The base of a riveting machine is a welded frame. On each side, an upper and a lower rail join the front leg to the rear leg. One piece must serve all four places.

- The legs are 60 mm square, with a clear gap of 824.5 mm between them.
- The rail's outer face lies flush with the legs, because a thin steel skin is welded across all of them.
- The top of the upper rail lies level with the legs' ends, because the deck rests on both.
- Cross rails 60 mm high butt against the inner face, their middles 75 and 451 mm behind the front leg; the upper rail takes only the one at 75 mm. On the upper rail, three 50 mm lugs for the deck's bolts are welded there too.
- Load on an upper rail: 3 kN, taken at mid-span as the worst case.
- Painted after welding; dry workshop.
- 240 a year.

The rail needs flat faces on three sides: outside for the skin, on top for the deck, inside for the cross rails. Square tube in S235 gives that straight from the saw, and it welds well. A 60 mm section matches the legs, so both inner and outer faces come flush, and a 60 mm cross rail butts against 48 mm of flat. Its top and bottom walls stand over the side rail's 6 mm corner radii, and the side rail's own inner and outer walls stand over those of the legs; the weld fills the gaps there, and is ground flush under the deck and the skin.

Taken as simply supported, 3 kN at mid-span gives 3,000 × 824.5 / 4 = 618 N·m. With a 4 mm wall the section modulus is about 14,900 mm³, so the stress is 41 N/mm², far below the yield of 235 N/mm².

The ends are cut square at 824.5 mm and there are no holes. That lets the same piece go in at top or bottom, left or right, with no handing to get wrong in the welding jig.

The model, in build123d:

```python
"""Side rail. It runs along z, and the origin is at the middle of its length, not at the front leg."""

from functools import cache
from build123d import *

SKIN = 1.52
DEPTH = 980
TUBE, TUBE_WALL, TUBE_R = 60, 4, 6
FRONT_LEG_Y = 64
REAR_LEG_Y = DEPTH - SKIN - TUBE / 2
SIDE_RAIL_L = REAR_LEG_Y - FRONT_LEG_Y - TUBE


def tube(length):
    with BuildPart() as bar:
        with BuildSketch():
            RectangleRounded(TUBE, TUBE, TUBE_R)
            RectangleRounded(TUBE - 2 * TUBE_WALL, TUBE - 2 * TUBE_WALL, TUBE_R - TUBE_WALL, mode=Mode.SUBTRACT)
        extrude(amount=length / 2, both=True)
    return bar.part


@cache
def make_side_rail():
    return tube(SIDE_RAIL_L)


result = make_side_rail()
```
